- A robot's cable harness enters its base through a steel connector plate. This part holds the harness clamp away from that plate, inside the base.
- Datum: the plate's inner face. The plate is 6.35 mm thick and has two 5.5 mm holes, 16 mm apart, for screws from outside.
- The clamp is a band clamp with a 57 mm bore and a 15 mm band, drawn shut by one M6 screw. The screw's axis is parallel to the plate, 98 mm from the datum. The clamp needs a flat seat there.
- Load: a fitter's pull of 100 N at the clamp, in any direction.
- Indoors, dry to slightly oily, 0 to 40 °C.
- 300 needed a year.

This is a short cantilever with threads at both ends. A straight bar of 12.7 mm S235 plate does it without a bend or a weld. The plate is thick enough to take M5 threads in its end face, with 3.85 mm of steel on each side of them. Two such threads, 16 mm apart and 12 mm deep, take the screws that come through the connector plate.

The bar is 30 mm wide and 108 mm long. The clamp's M6 thread goes right through it, 98 mm from the plate, which leaves 10 mm to the free end. A 100 N pull across the thin direction gives 100 × 98 / (30 × 12.7² / 6) = 12 MPa at the root, so strength isn't the issue.

The outline is laser-cut, with 6 mm radii on the free corners. The threads are tapped in a jig. Tumbling takes off the edges that could cut a cable, and zinc plating keeps rust away.

The part in OpenSCAD (millimetres):

```openscad
// Harness bar.

$fn = 96;
eps = 0.5;

DRILL_POINT = 0.3;  // length of a 118 degree point, in diameters

HARNESS_BAR = [30, 108, 12.7];
corner = 6;

// screws in the end face
HARNESS_BAR_SCREWS = [-8, 8];
screw = 5;
pitch = 0.8;
thread_depth = 12;

// tapped through hole for the clamp
clamp_screw = 6;
clamp_spot = [0, 10 - HARNESS_BAR[1]];

// A blind tapped hole that goes down from z = 0, with its tap drill below the thread
module tapped(d, depth, pitch) {
    r = d / 2;
    pilot = (d - pitch) / 2;
    drilled = depth + 2 * pitch;
    rotate_extrude()
        polygon([
            [0, eps],
            [r, eps],
            [r, -depth],
            [pilot, -depth],
            [pilot, -drilled],
            [0, -drilled - 2 * DRILL_POINT * pilot]
        ]);
}

module harness_bar_blank() {
    half = HARNESS_BAR[0] / 2;
    length = HARNESS_BAR[1];
    hull() {
        for (x = [corner - half, half - corner])
            translate([x, corner - length])
                circle(r = corner);
        translate([-half, -1])
            square([2 * half, 1]);
    }
}

difference() {
    linear_extrude(height = HARNESS_BAR[2])
        harness_bar_blank();

    for (x = HARNESS_BAR_SCREWS)
        translate([x, 0, HARNESS_BAR[2] / 2])
            rotate([-90, 0, 0])
                tapped(screw, thread_depth, pitch);

    translate([clamp_spot[0], clamp_spot[1], -eps])
        cylinder(d = clamp_screw, h = HARNESS_BAR[2] + 2 * eps);
}
```
